Customers wire a thick site cable into a generator set through a steel duct at its end. The duct's mouth needs a cover that holds the cable's gland.

- The mouth is a steel frame 136 x 100 mm, with an 84 mm round opening in its middle and a flat rubber gasket on its face.
- Four M6 threads at 50 mm to either side and 34 mm above and below the centre.
- The gland is M63, with a locknut 70 mm across its flats.
- Two thin cables from the site come in here as well: 230 V for the set's heater and battery charger, and the remote-start contact.
- The electrician must be able to make off the gland in the open, then close the mouth from outside.
- The cable's weight and the odd tug hang on it.
- Rain and road spray, and edges scratched by tools.
- 400 a year.

A loose flat plate lets the electrician fit gland and cable at the bench or on the grass. He then offers the whole up to the frame, since the locknut's corners, 81 mm across, pass the 84 mm opening.

It is laser-cut from 3.04 mm galvanised sheet. Zinc keeps protecting a scratch, where paint under a gland nut would chip. The thickness keeps the plate flat between four screws, so it presses evenly on the gasket.

The plate is 132 x 96 mm, 2 mm inside the frame all round, with 6 mm corners. That leaves 16 mm of steel above and below the 63.3 mm gland hole. The screw holes are 6.6 mm.

The two thin cables need glands of their own. The M63 gland seals on the thick cable, and its locknut leaves only 1.6 mm all round in the frame's opening. So, seen from outside, the 63.3 mm hole sits 15 mm to the right of the centre, and two 16.3 mm holes for M16 glands sit 43 mm to the left, 14 mm above and below the centre. An M16 blanking plug keeps the rain out of either one that has no cable.

The designers of frame and gasket are asked to change their opening to suit. The 84 mm opening moves 15 mm to the right with its gland, and an upright round-ended slot 28 x 56 mm behind the small glands passes their locknuts. Only 2 mm would stand between slot and opening, too thin to cut cleanly in the frame or to hold in the gasket. Both lead into the same duct, so that strip is cut away over the middle 28 mm of the slot's height and the two become one opening. The four M6 threads stay where they are, with at least 3.8 mm of steel between thread and opening.

The part in OpenSCAD (millimetres):

```openscad
// Gland plate. Comes off from outside, so that the gland is made off on the cable in the open.

$fn = 96;

FLOOR_T = 3.04;
FORK_Z = 80;
FORK_H = 76.2;
FLOOR_Z = FORK_Z + FORK_H / 2;
TRUNK_Z = 68;
TRUNK_HALF = FLOOR_Z - TRUNK_Z;
ENTRY_W = 136;
ENTRY_BOLTS = [for (x = [-50, 50], z = [-34, 34]) [x, z]];
LOAD_GLAND_D = 63;
LOAD_GLAND_AT = [15, 0];
SITE_GLAND_D = 16;  // for the site's 230 V and its remote start
SITE_GLANDS_AT = [for (z = [-14, 14]) [-43, z]];

t = FLOOR_T;
opening = LOAD_GLAND_D + 0.3;
small_opening = SITE_GLAND_D + 0.3;
bolt_hole = 6.6;  // M6 clearance
inset = 2;
eps = 0.01;

module pad(w, h, r) {
    offset(r) square([w - 2 * r, h - 2 * r], center = true);
}

module drill(d, spots, start, end) {
    for (spot = spots)
        translate([spot[0], spot[1], start - eps])
            cylinder(d = d, h = end - start + 2 * eps);
}

difference() {
    linear_extrude(t)
        pad(ENTRY_W - 2 * inset, 2 * (TRUNK_HALF - inset), 3 * inset);
    drill(opening, [LOAD_GLAND_AT], 0, t);
    drill(small_opening, SITE_GLANDS_AT, 0, t);
    drill(bolt_hole, ENTRY_BOLTS, 0, t);
}
```
